- The left leg of a dancing toy. A crank swings it 16° each way about the hip, and it carries the boot.
- Datum: the hip axis, a 3 mm steel pin running fore and aft. x points outward, z up.
- Ankle: a second 3 mm pin at x = 26.4, z = −38.6, between cheeks 8.4 mm apart. A flat stop 11 mm wide lies 5.2 mm below it and must end the boot's tilt at 12°.
- Crank shaft at x = −6, z = 15, with a 5 mm pin on a 4.5 mm throw.
- Depth free for the leg: 8.5 mm. The right leg's lever works on the same pin and takes the front half of that depth there. Its hip is 12 mm inboard.
- Round the lever: the motor's underside at z = 26.95, a 5.9 mm post at x = −22.2, z = 18, and a 5.4 mm post at x = −6, z = −7.
- Way out: the torso's opening suits a bar 10 mm wide that runs outward from the hip at 37° below the level, and stops it at 18.4° of swing each way. The boot's opening is 9.6 mm fore and aft, runs from 7.9 mm inboard of the ankle pin to 6.7 mm outboard, and its rim slopes from 14 mm above the pin on the outboard side to 7.6 mm on the inboard side.
- Load: 67 N on the ankle in any direction across the hip axis, while the crank pin holds fast.
- Greased, indoor. 100,000 a year.

Acetal, injection moulded, because the leg turns on two steel pins and slides on the crank's zinc pin without bushes. The pin holes are 3.15 mm.

The load sets the lever. 67 N at 47 mm from the hip is 3.1 N·m. The lever has only the rear half of the depth, so it is 3.8 mm thick and has to gain its strength in width: 11.4 mm gives 81 mm³ beside the pin hole, and 39 MPa against a yield near 65. The slot is 5.2 mm wide with 4.4 mm side walls and runs 0.2 mm past the pin's travel at each end.

In front of the lever the hip is a slim 6.6 mm hub, where the other leg's lever swings past. The strut is 10 × 8 mm, cored from behind by a groove 4 mm wide and 5 mm deep, which leaves 3 mm walls. The foot ends in two faces at 12°, which meet the stop in turn.

CAD program (build123d, mm):

```python
"""Left leg. The origin is on the hip axis; y points backward, and the depth free for the leg runs from y = 0.6 to 9.1."""

import math
from build123d import *

DRAFT = 0.8
CRANK_Z = 15
PLAY = 0.2  # in running fits
LEG_Y, LEG_W, LEG_T = 4.8, 10, 8
LEG_FRONT, LEG_BACK = LEG_Y - LEG_T / 2, LEG_Y + LEG_T / 2
KNEE, KNEE_R, ANKLE = (24.5, -18.5), 14, (26.4, -38.6)
LEVER_W, LEVER_WALL, LEVER_END, HIP_HUB = 11.4, 4.4, 2.9, 6.6
ANKLE_RANGE = 12
HEEL = 5.2
THROW = 4.5
CRANK_PIN = 5
HIP_X = 6
PIN_D = 3


def whole(half):
    """A symmetric outline, or set of corners, from its +x side."""
    return [*half, *((-p[0], *p[1:]) for p in reversed(half) if p[0])]


def polar(radius, angle, about=(0, 0)):
    return about[0] + radius * math.cos(math.radians(angle)), about[1] + radius * math.sin(math.radians(angle))


def bearing(a, b):
    return math.degrees(math.atan2(b[1] - a[1], b[0] - a[0]))


def oblong(a, b, width):
    """A round-ended bar or slot whose ends are centred on a and b."""
    way = bearing(a, b)
    return [(*polar(width / math.sqrt(2), way + turn, end), width / 2 - 0.02) for end, turn in ((b, -45), (b, 45), (a, 135), (a, 225))]


def profile(outline, inset=0):
    """The face inside an outline, with every side moved inward by inset."""
    corners = [Vector(p[0], p[1]) for p in outline]
    sense = math.copysign(1, sum(a.cross(b).Z for a, b in zip(corners, corners[1:] + corners[:1])))
    turns = []
    for k, corner in enumerate(corners):
        come, go = (corner - corners[k - 1]).normalized(), (corners[(k + 1) % len(corners)] - corner).normalized()
        corner += Vector(0, 0, sense).cross(come + go) * (inset / (1 + come.dot(go)))
        radius = outline[k][2] if len(outline[k]) > 2 else 0
        radius = radius and max(radius - inset * sense * math.copysign(1, come.cross(go).Z), 0.1)
        reach = radius * math.tan(math.radians(come.get_angle(go)) / 2)
        turns.append((corner - come * reach, come, corner + go * reach, radius))
    edges = []
    for k, (start, come, end, radius) in enumerate(turns):
        edges.append(Edge.make_line(turns[k - 1][2], start))
        if radius:
            edges.append(Edge.make_tangent_arc(start, come, end))
    return Face(Wire(edges))


def across(y):
    """The sketch plane at y: its x is X, its y is Z, and it faces the front."""
    return Plane.XZ.offset(-y)


def tapered(outline, planes, length, draft, inset, mode):
    lean = abs(length) * math.tan(math.radians(draft))
    return loft([plane * profile(outline, inset + k * lean) for k, plane in enumerate(planes)], ruled=True, mode=mode)


def pad(outline, y0, y1, draft=DRAFT, inset=0, mode=Mode.ADD):
    """An (x, z) outline drawn along Y; it narrows toward y1."""
    return tapered(outline, (across(y0), across(y1)), y1 - y0, draft, inset, mode)


def rod(start, end, d, draft=0.0, mode=Mode.ADD):
    """A round post or hole, d across at start; it narrows toward end."""
    way = Vector(end) - Vector(start)
    plane, lean = Plane(start, z_dir=way), way.length * math.tan(math.radians(draft))
    add(Solid.make_cone(d / 2, d / 2 - lean, way.length, plane) if draft else Solid.make_cylinder(d / 2, way.length, plane), mode=mode)


def post(at, y0, y1, d, draft=0.0, mode=Mode.ADD):
    """A post along Y at (x, z)."""
    rod((at[0], y0, at[1]), (at[0], y1, at[1]), d, draft, mode)


def bore(at, y0, y1, d, draft=0.0):
    post(at, y0, y1, d, draft, Mode.SUBTRACT)


def pilot(at, mouth, floor, d, draft=0.0):
    """A hole along Y with a lead-in."""
    bore(at, mouth, floor, d, draft)
    bore(at, mouth, mouth + math.copysign(0.4, floor - mouth), d + 0.6, 45)


def slotted_lever(pivot, pin, neck, wall, end):
    """The outlines of a lever from a pivot to the crank shaft: its neck, its head, and the slot in which the crank pin runs."""
    way, reach = bearing(pivot, (0, CRANK_Z)), math.dist(pivot, (0, CRANK_Z))
    near, far = (polar(reach + k * (THROW + 0.2), way) for k in (-1, 1))
    return oblong((0, 0), near, neck), oblong(polar(wall - end, way, near), polar(end - wall, way, far), pin + PLAY + 2 * wall), oblong(near, far, pin + PLAY)


LEG_LEVER = slotted_lever((HIP_X, 0), CRANK_PIN, LEVER_W, LEVER_WALL, LEVER_END)


def strut(width, depth, radius, short):
    """A bar from hip to ankle, round in front and flat behind; it stops short of both."""
    start, end = polar(short, bearing((0, 0), KNEE)), polar(short, bearing(ANKLE, KNEE), ANKLE)
    with BuildPart() as bar:
        with BuildLine(across(LEG_BACK)) as path:
            FilletPolyline(start, KNEE, end, radius=KNEE_R)
        section_plane = Plane((start[0], LEG_BACK, start[1]), x_dir=(0, -1, 0), z_dir=(KNEE[0], 0, KNEE[1]))
        sweep(section_plane * profile([(0, -width / 2), (depth, -width / 2 + 0.15, radius), (depth, width / 2 - 0.15, radius), (0, width / 2)]), path.wire())
    return bar.part


def lever_faces(side):
    """The two legs' levers lie one behind the other on the crank pin."""
    return sorted(LEG_Y + side * y for y in (PLAY, LEG_T / 2))


side = 1

(neck, head, slot), (front, back) = LEG_LEVER, lever_faces(side)
toe, slope = HEEL / math.cos(math.radians(ANKLE_RANGE)), math.tan(math.radians(ANKLE_RANGE))
with BuildPart() as leg:
    add(strut(LEG_W, LEG_T, 3.6, 0))
    add(strut(LEG_W - 6, LEG_T - 3, 1.2, 6), mode=Mode.SUBTRACT)
    foot = [(1.1, 1.1 * slope - toe), (5.4, 5.4 * slope - toe, 0.6), (5.4, 3.6, 2)]  # its two faces end the ankle's tilt
    pad([(ANKLE[0] + p[0], ANKLE[1] + p[1], *p[2:]) for p in whole(foot)], LEG_BACK, LEG_FRONT, 0.6)
    for outline in (neck, head):
        pad(outline, back, front, 0.6)
    pad(slot, back, front, -0.6, mode=Mode.SUBTRACT)
    post((0, 0), LEG_Y + side, LEG_Y - side * LEG_T / 2, HIP_HUB, DRAFT)  # slim where the other leg's lever passes
    for at in ((0, 0), ANKLE):
        pilot(at, LEG_BACK, LEG_FRONT, PIN_D + 0.15)
    if side < 0:
        mirror(about=Plane.YZ, mode=Mode.REPLACE)

result = leg.part
```
